A round cap closes the front of each shoulder on a humanoid robot, over the end of the shaft that lifts the arm, and turns with the arm. It sits on a 5 mm plate, 60 mm wide at its foot, and from the shaft's centre on the plate's face there are a 24 mm end cap standing 4 mm proud, two M3 threads 15 mm to either side and 25 below, and two button heads, 7.6 mm across and 2.2 high, 22 mm to either side and 45 below. Nothing limits it in front, it carries no load beyond a bump, and the robot, of which one is built a year, has two.

The cap should look like a full round shoulder, wider than the plate behind it. I make it 96 mm across, a dome 24 mm high with a 42 mm boss that rises to 30. At that size the rim crosses the two button heads, which lie about 50 mm from the centre. So the rim ends 2.5 mm above the plate and passes over the heads with 0.3 mm to spare.

Only two 10 mm pads touch the plate. Each has a 3.4 mm hole, with a 6.5 mm well from the front that leaves 4 mm under the screw head. An M3 × 8 then reaches 4 mm into the plate, and its head is sunk deep in the dome.

The shell's wall is 2.5 mm, growing to 3.5 at the boss's edge, and the pads keep 1.75 mm round their wells. That is too thin for a bump: both pads stand 25 mm below the centre, so 100 N on the cap's upper edge, 70 mm above them, bends each with 3.5 N m. That makes about 43 MPa, and printed resin breaks at 50 or so. The pads must grow to 14 mm across, which brings it down to 14 MPa and still clears the end cap and the button heads. The hollow clears the shaft's end cap easily. Printing in resin gives dome, pads and wells in one piece, ready for sanding and paint.

The part in CadQuery (millimetres):

```python
"""Shoulder cap."""

import math
import cadquery as cq

CLEARANCE = {2: 2.4, 2.5: 2.9, 3: 3.4, 4: 4.5, 5: 5.5, 6: 6.6}


def outline(corners):
    """A closed wire through corners (x, y) or (x, y, radius), from a sharp first corner."""
    points = [cq.Vector(c[0], c[1]) for c in corners]
    wire = cq.Workplane("XZ").moveTo(points[0].x, points[0].y)
    for k in range(1, len(corners)):
        here = points[k]
        if len(corners[k]) < 3:
            wire = wire.lineTo(here.x, here.y)
            continue
        radius = corners[k][2]
        back = (points[k - 1] - here).normalized()
        on = (points[(k + 1) % len(points)] - here).normalized()
        half = back.getAngle(on) / 2
        start = here + back * (radius / math.tan(half))
        middle = here + (back + on).normalized() * (radius * (1 / math.sin(half) - 1))
        end = here + on * (radius / math.tan(half))
        wire = wire.lineTo(start.x, start.y).threePointArc((middle.x, middle.y), (end.x, end.y))
    return wire.close()


def lathe(profile):
    """A profile of (radius, z) revolved about z."""
    return outline(profile).revolve(360, (0, 0, 0), (0, 1, 0))


def rod(d, z0, z1, places=((0, 0),)):
    return cq.Workplane("XY", origin=(0, 0, z0)).pushPoints(places).circle(d / 2).extrude(z1 - z0)


WALL = 2.5
CAPS = {"shoulder": (96, 24, 42, 30, [(-15, -25), (15, -25)]), "elbow": (106, 14, 45, 22, [(-24, 22), (24, 22), (0, -33)])}
CAP_PAD = 4
size = "shoulder"

d, dome, boss, high, holes = CAPS[size]
if size == "shoulder":
    rise = lambda w: [(d / 2 - w, 0.4 * dome - 0.4 * w, 10), (0.37 * d - 0.6 * w, 0.85 * dome - 0.9 * w, 26)]
else:
    rise = lambda w: [(d / 2 - w, 6 - 0.7 * w, 4), ((d + boss) / 4 - 0.4 * w, dome - 2 - w, 16)]
profile = lambda w: [(0, -w), (d / 2 - w, -w), *rise(w), (boss / 2 - w, dome - w), (boss / 2 - w, high - w, 4), (0, high - w)]

cap = lathe(profile(0)).cut(lathe(profile(WALL)))
if size == "shoulder":
    cap = cap.cut(rod(d + 1, -1, 2.5))  # the rim passes over the two button heads on the plate
pads = rod(10, 0, high, holes).intersect(lathe(profile(1)))
cap = (
    cap.union(pads)
    .cut(rod(CLEARANCE[3], 0, high, holes))
    .cut(rod(6.5, CAP_PAD, high, holes))
)

result = cap
```
